In a toy's gear train, a drum and a gear turn together until the load is too high. This part joins them and lets them slip.

- Drum: nickel-plated zinc, 7.4 ±0.04 mm across, 3.9 mm long up to a flange, with a 0.35 mm lead-in chamfer.
- Gear: a cup of 9.5 mm bore round the drum, with one window out to 6.2 mm radius. The window's two driving faces are parallel to the radii at 22.5 degrees either side of its middle, and lie 1.65 mm outside them.
- Slip at about 36 N mm, within a quarter, in both directions.
- No clicking, and the grip must stay after a slip.
- Silicone grease; thousands of slips against end stops.
- Yearly need: 50,000.

A ratchet would click and jump back, so I use a wrap spring that slides. Both ends turn outward into the gear's window. Whichever way the gear turns, it pushes the end that unwinds the coil, so the spring slips at the wire's own bending moment and cannot lock.

The wire is 0.7 mm spring steel, coiled to a free bore of 6.9 mm. Opened onto the 7.4 mm drum, it holds 2430 x (1/3.80 - 1/4.05) = 39 N mm. With 4 1/12 coils and a friction of 0.1, 92% of that is reached, or 36 N mm. The wire then sees about 1,160 MPa, which music wire bears.

The coils take 3.8 mm of the drum's 3.9 mm and clear the cup by about 0.35 mm all round. The coil runs on 30 degrees past its four turns, which gives the ends about 21 degrees of play in all between the window's faces. With a spread of 45 degrees they have 0.3 mm each, about 6 degrees in all. That is too little: the wire's length is fixed, so on a 7.36 mm drum such a coil runs 1485 x 0.02/4.03 = 7.4 degrees further round, and both ends jam against the faces, hold the coil open and lose the grip. The spread is gauged to ±10 degrees on a 7.4 mm pin, which together with the smallest drum takes up 17 of the 21 degrees; off the drum, the coil has 4.35 turns.

Torque follows the 0.5 mm difference between bore and drum, so each 0.1 mm changes it by a fifth. The free bore is therefore gauged to ±0.05 mm after stress relief.

CAD program (FreeCAD, mm):

```python
"""Clutch spring."""

import FreeCAD as App
import Part
from FreeCAD import Vector
from math import cos, radians, sin


def polar(origin, radius, angle):
    return origin[0] + radius * cos(radians(angle)), origin[1] + radius * sin(radians(angle))


SLIP_D = 7.4
SPRING_WIRE = 0.7
SPRING_COILS = 4
SPRING_PITCH = 0.75
SPRING_BITE = 0.03  # the coils are drawn this far into the drum that they grip
SPRING_R = (SLIP_D + SPRING_WIRE) / 2 - SPRING_BITE
SPRING_SPREAD = 30  # less than the 45 between the window's faces, as a small drum carries the ends further apart
TANG_BEND = 1
TANG = 0.8
SPRING_RISE = (SPRING_COILS + SPRING_SPREAD / 360) * SPRING_PITCH


def tang_path():
    """The spring's front end, seen along its axis: the centre of the bend, and both ends of the straight tang."""
    end = SPRING_SPREAD / 2
    centre = polar((0, 0), SPRING_R + TANG_BEND, end)
    start = polar(centre, TANG_BEND, end + 90)
    return centre, start, polar(start, TANG, end)


def make_clutch_spring():
    """As it sits on the drum, wound right-handed from z = 0."""
    axis = Vector(0, 0, 1)
    circle = Part.Circle(Vector(SPRING_R, 0, 0), Vector(0, -1, 0), SPRING_WIRE / 2)
    section = Part.Wire([circle.toShape()])

    helix = Part.makeHelix(SPRING_PITCH, SPRING_RISE, SPRING_R)
    coil = Part.Wire(helix.Edges).makePipeShell([section], True, True)
    coil = coil.rotated(Vector(0, 0, 0), axis, -SPRING_SPREAD / 2)

    tangs = []
    for way, z in ((-1, 0), (1, SPRING_RISE)):
        centre, start, tip = [Vector(x, way * y, z) for x, y in tang_path()]
        disc = Part.Face(section).rotated(Vector(0, 0, 0), axis, way * SPRING_SPREAD / 2)
        disc = disc.translated(Vector(0, 0, z))
        tangs.append(disc.revolve(centre, Vector(0, 0, -way), 90))
        tangs.append(Part.makeCylinder(SPRING_WIRE / 2, TANG, start, tip - start))
    return coil.multiFuse(tangs).removeSplitter()


result = make_clutch_spring()
Part.show(result)
```
